A depth camera rides on a robot's gripper and looks along its fingers. Design what holds it.

Origin on the gripper's axis, at the shoulder it is fixed to; z points to the fingertips.
- The shoulder is flat, with a round edge of 36.5 mm radius. Two of the gripper's own M4 screws, at x = ±18, y = 27.7, come down through this part.
- The gripper's head rises from the shoulder, its side at y = 14.5.
- Camera: 42 × 42 mm, 6 mm corners, centred at y = 45, its back toward the shoulder. Two M3 threads, 4.5 deep, at x = ±10, y = 45.
- The camera's plug hangs down beside this part, from x = 23 outward and y = 40 to 58, to 1 mm below the shoulder's face.
- Camera and plug weigh under 0.1 kg; the wrist turns at 360°/s.
- 2,000 a year.

The camera covers y = 24 to 66, so it lies right over the two M4 screws. Their heads have to vanish below its back, which calls for a plate and not a thin angle. At 8 mm thick, a counterbore 5.5 deep sinks the 4 mm heads fully and leaves 2.5 mm under them.

The camera's own screws come from the other side. At y = 45 they lie beyond the edge of the shoulder, so they can be reached from below once the plate is fixed. Their seats leave 4.5 mm of plate, and an M3 × 8 then enters the camera by 3.5 mm, short of the bottom of its thread.

In outline the plate starts at y = 20, clear of the head, 48 mm wide to surround the M4 seats, and tapers to the camera's 42 mm at the front with the same 6 mm corners. The taper also clears the hanging plug, by at least 0.3 mm; a plate 48 mm wide all along would run into it. It is milled from 6061-T6 flat bar and anodised black to match the gripper; it lies behind the lens, so no glare from it can get in.

The model, in build123d:

```python
"""Camera bracket."""

from build123d import *

CLEAR = {2: 2.4, 2.5: 2.9, 3: 3.4, 4: 4.5, 5: 5.5, 6: 6.6}
COUNTERBORE = {2.5: 5, 3: 6, 4: 8, 6: 11}
EDGE = 0.4
BODY_SCREWS = [(x, y) for y in (-27.7, 27.7) for x in (-18, 18)]
CAMERA_W = 42
CAMERA_R = 6
CAMERA_Y = 45
CAMERA_SCREWS = 20
BRACKET_T = 8
BRACKET_W = 48
BRACKET_BACK = 20
BRACKET_SEAT, CAMERA_SCREW_SEAT = 2.5, 4.5
DOWN = (Align.CENTER, Align.CENTER, Align.MAX)
FLIP = Rot(180, 0, 0)


def at_height(points, z):
    return [(x, y, z) for x, y in points]


def bore(d, depth):
    Cylinder(d / 2, depth, align=DOWN, mode=Mode.SUBTRACT)


def bracket_outline():
    front = CAMERA_Y + CAMERA_W / 2
    with BuildSketch() as outline:
        Polygon((-BRACKET_W / 2, BRACKET_BACK), (BRACKET_W / 2, BRACKET_BACK), (CAMERA_W / 2, front), (-CAMERA_W / 2, front), align=None)
        fillet(outline.vertices(), CAMERA_R)
    return outline.sketch


with BuildPart() as bracket:
    extrude(bracket_outline(), BRACKET_T)
    chamfer(bracket.edges().group_by(Axis.Z)[-1], EDGE)
    with Locations(*at_height(BODY_SCREWS[2:], BRACKET_T)):
        bore(CLEAR[4], BRACKET_T)
        bore(COUNTERBORE[4], BRACKET_T - BRACKET_SEAT)
    with Locations(Pos(0, CAMERA_Y) * FLIP), GridLocations(CAMERA_SCREWS, 0, 2, 1):
        bore(CLEAR[3], BRACKET_T)
        bore(COUNTERBORE[3], BRACKET_T - CAMERA_SCREW_SEAT)

result = bracket.part
```
